The job is a repeated wire element that fills the sloping walls of a fruit basket and looks decorative.

Measure from the centre of the rim's wire. The floor frame lies 92 mm below it and 28 mm further in; both are 4 mm round wire. The element meets the rim from below and the floor frame on its inner side. Similar elements stand on both sides, 35 mm apart on long walls and 37.4 mm on short ones. They may overlap but must be able to pass one another.

A 40 mm lime must not get through. The wall should also brace the rim against the floor frame, because the basket is lifted full by its top: about 2 N per element. The neighbours are all bare steel wire. There are 24 in each basket, 720,000 a year, so one piece must suit both wall lengths.

Straight uprights would stop a lime but brace little. I bend one length of 2.2 mm S235 wire into an arch whose legs cross and run down at 48 degrees, so the wall works as a truss.

The arch is 49 mm wide, with a crown of 27 mm radius and cheeks of 20 mm. That is wider than either pitch, so neighbours overlap by 12 to 14 mm and the largest ball that passes is about 28 mm.

Crossing wires need two layers. The crown therefore steps sideways, which puts the legs 2.22 mm apart: one wire and 0.02 mm of play. At the crossings the electrodes press them together for resistance welding.

Each leg has a knee 26 mm from the middle and comes back to the wall's plane at the floor frame, 31.5 mm out. On the long walls neighbouring tails then land 7 mm apart. They run 1.5 mm past the weld. A CNC wire former makes the whole loop in one pass.

The part in FreeCAD (millimetres):

```python
"""Lower loop."""

import FreeCAD as App
import Part
from FreeCAD import Vector
from math import asin, atan2, cos, degrees, hypot, radians, sin, sqrt, tan

FRAME_D = 4
LOOP_D = 2.2
BALL_D = 14  # solid


class LOWER:
    flare = 28  # the rim stands this far outside the floor frame
    floor_z = BALL_D + FRAME_D / 2
    rim_z = 108
    leg_slope = 48


CROWN_R, CROWN_ANGLE = 27, 40  # each half of the arch's top
CHEEK_R = 20  # the arch's sides
PLAY = 0.02  # between wires that cross; the welds press them a little into each other
LAYER = (LOOP_D + PLAY) / 2  # one leg lies this far before the wall's plane, the other behind it
KNEE_X, TAIL_X = 26, 31.5  # from the loop's middle: the leg's bend, and its weld on the floor frame
KNEE_R = 4
TAIL_LAP = 1.5  # the tail runs on past its weld


def depth(tier):
    return tier.rim_z - tier.floor_z


def wall_slope(tier):
    """A wall's lean and height: from the rim's centre down to the inside of the floor frame."""
    slant, lap = hypot(tier.flare, depth(tier)), (FRAME_D + LOOP_D) / 2 + PLAY
    return degrees(atan2(tier.flare, depth(tier)) + asin(lap / slant)), sqrt(slant**2 - lap**2)


def tangent_arc(start, tangent, end):
    """Start, middle and end of the arc that leaves start along tangent."""
    chord = end - start
    along = Vector(chord).normalize()
    ahead = Vector(tangent).normalize()
    middle = start + (ahead + along) * (chord.Length / (2 * (1 + ahead.dot(along))))
    return [start, middle, end]


def half_loop(tier, knee_x, tail_x):
    """From the crown over the right cheek and down to the left; the crown steps out to the front layer.

    Each piece is a list of points: two for a line, three for an arc.
    """
    shoulder, slope = radians(CROWN_ANGLE), radians(tier.leg_slope)
    arm = CROWN_R * tan(shoulder / 2)
    step = Vector(sqrt(arm**2 - LAYER**2), 0, LAYER)
    fall = Vector(cos(shoulder), -sin(shoulder), 0)
    crown = Vector(0, -(FRAME_D + LOOP_D) / 2, 0)
    cheek = crown + step + fall * arm
    hip = cheek + Vector(sin(slope) - sin(shoulder), -cos(slope) - cos(shoulder), 0) * CHEEK_R
    knee = hip - Vector(1, tan(slope), 0) * (hip.x + knee_x)
    weld = Vector(-tail_x, -wall_slope(tier)[1], 0)
    shin = (weld - knee).normalize()
    tail = weld + shin * TAIL_LAP

    thigh = (knee - hip).normalize()
    setback = KNEE_R * tan(thigh.getAngle(shin) / 2)
    bend_start = knee - thigh * setback
    bend_end = knee + shin * setback

    return [
        tangent_arc(crown, step, cheek),
        tangent_arc(cheek, fall, hip),
        [hip, bend_start],
        tangent_arc(bend_start, thigh, bend_end),
        [bend_end, tail],
    ]


def loop_path(tier):
    """In the wall's plane, about the rim's centre: x along the wall, y up it, z outward."""
    plain = half_loop(tier, KNEE_X, TAIL_X)
    # half a turn about y, run from the tail up to the crown
    turned = [[Vector(-p.x, p.y, -p.z) for p in reversed(piece)] for piece in reversed(plain)]
    return turned + plain


path = loop_path(LOWER)
d = LOOP_D

edges = [Part.Arc(*p).toShape() if len(p) == 3 else Part.makeLine(*p) for p in path]
start, following = path[0]
profile = Part.Wire([Part.makeCircle(d / 2, start, following - start)])

result = Part.Wire(edges).makePipeShell([profile], True, False)
Part.show(result)
```
